- Closes the rod end of a hydraulic cylinder, guides the rod and keeps oil in and dirt out.
- Datum: the barrel's mouth.
- Barrel: 85 mm outside, thread M68 x 2 for 24 mm from the mouth, then a taper to a 63 mm bore, which starts at 32 mm.
- Rod: 32 mm, hard-chromed, stroke 234 mm. It must not touch metal.
- An oil port in the bore begins 48 mm inside the mouth; keep it free. The rod's end fitting comes to 48 mm outside the mouth.
- Pressure: up to 175 bar in work, 230 at the relief.
- Standard seals: rod seal 32 x 42 x 7, wiper 32 x 40 x 5, guide rings 32 x 35 x 9.7, O-ring 58 x 3 mm.
- It must unscrew for new seals.
- Number: 500 a year.

All the seats must share one axis, or the rod rubs. So outside, thread, bore and grooves are turned in one chucking, from ductile iron, which cuts cleanly.

From inside outward the rod meets two guide rings, the rod seal and the wiper. The bore is 32.4 mm, so 0.2 mm stays free all round and only the rings carry.

The body reaches 45 mm into the barrel, 3 mm short of the port. Its O-ring sits near the inner end, in the plain bore, and keeps pressure off the thread.

At 230 bar the oil pushes with 23 x 2,313 mm² = 53 kN. The 16.5 mm of thread bear that with about 30 MPa in shear, taking half the cylinder's surface as metal. A flange of 85 mm, 17 mm thick, stops on the barrel's mouth. Two 6 mm holes in its face take a pin spanner for service.

Three seats give their seals more than the bare size. The rod seal's groove is 8 mm wide, because the seal fills 7 mm and needs end room to go in and to swell. The O-ring's groove is 5.5 mm wide: 4 mm would hold the O-ring alone, but at 175 bar and more it needs a back-up ring to keep it out of the gap. That ring is of PTFE, 1.5 mm thick, cut so that it goes into the groove, and lies on the O-ring's outer side. Outside the wiper the last 3 mm of the bore are opened to 36 mm, so that the lip stands free; at 32.4 mm scraped dirt would pack round the rod. A shoulder of 2 mm all round still holds the wiper in.

CAD program (OpenSCAD, mm):

```openscad
// Cylinder gland. z runs outward along the rod; the barrel's mouth lies on z = 385.

$fn = 192;
eps = 0.01;

EASY = 0.1;

// Bearings and seals: [bore, outer, width]
ROD_SEAL = [32, 42, 7];

CYLINDER_BORE = 63;
BARREL_D = 85;
BARREL_TO = 385;
ROD_D = ROD_SEAL[0];
GLAND_THREAD = 68;
GLAND_THREAD_L = 24;
GLAND_FROM = 340;
GLAND_TO = 402;
GLAND_RING = [GLAND_FROM + 4, 58.2, 5.5];  // from, diameter, wide; 1.5 of it for a back-up ring on the O-ring's outer side
ROD_BAND = [ROD_D, 35, 9.7];
WIPER = [ROD_D, 40, 5];
GLAND_BANDS = [GLAND_FROM + 6, GLAND_FROM + 24];
GLAND_SEAL_Z = GLAND_TO - 22;
WIPER_Z = GLAND_TO - 8;
GLAND_BORE = ROD_D + 0.4;
GLAND_MOUTH = ROD_D + 4;  // outside the wiper, so that its lip stands free
SEAL_ROOM = 1;  // end room of the rod seal in its groove

// [diameter, height]
GLAND_PROFILE = [
    [GLAND_BORE, GLAND_FROM],
    [CYLINDER_BORE - 2, GLAND_FROM],
    [CYLINDER_BORE - EASY, GLAND_FROM + 1],
    each ring_groove(CYLINDER_BORE - EASY, GLAND_RING),
    [CYLINDER_BORE - EASY, BARREL_TO - GLAND_THREAD_L],
    [GLAND_THREAD, BARREL_TO - GLAND_THREAD_L + 2.5],
    [GLAND_THREAD, BARREL_TO - 5],
    [GLAND_THREAD - 3, BARREL_TO - 5],
    [GLAND_THREAD - 3, BARREL_TO],
    [BARREL_D, BARREL_TO],
    [BARREL_D, GLAND_TO - 2],
    [BARREL_D - 4, GLAND_TO],
    [GLAND_BORE, GLAND_TO]
];

// Pin spanner holes
PIN_SPOTS = [[32, 0], [-32, 0]];
PIN_D = 6;
PIN_DEPTH = 7;

// A seal's groove in a rising outer profile; ring is [from, diameter, wide].
function ring_groove(d, ring) = [
    [d, ring[0]],
    [ring[1], ring[0]],
    [ring[1], ring[0] + ring[2]],
    [d, ring[0] + ring[2]]
];

// Half section of a groove that opens into the bore.
module bore_groove(z, d, wide) {
    translate([0, z]) square([d / 2, wide]);
}

module gland_body() {
    rotate_extrude()
        difference() {
            polygon([for (p = GLAND_PROFILE) [p[0] / 2, p[1]]]);

            for (z = GLAND_BANDS)
                bore_groove(z, ROD_BAND[1], ROD_BAND[2]);
            bore_groove(GLAND_SEAL_Z, ROD_SEAL[1], ROD_SEAL[2] + SEAL_ROOM);
            bore_groove(WIPER_Z, WIPER[1], WIPER[2]);

            // the mouth runs straight into the wiper's groove
            bore_groove(WIPER_Z + eps, GLAND_MOUTH, GLAND_TO - WIPER_Z);
        }
}

difference() {
    gland_body();

    // for a pin spanner
    for (spot = PIN_SPOTS)
        translate([spot[0], spot[1], GLAND_TO - PIN_DEPTH])
            cylinder(d = PIN_D, h = PIN_DEPTH + eps);
}
```
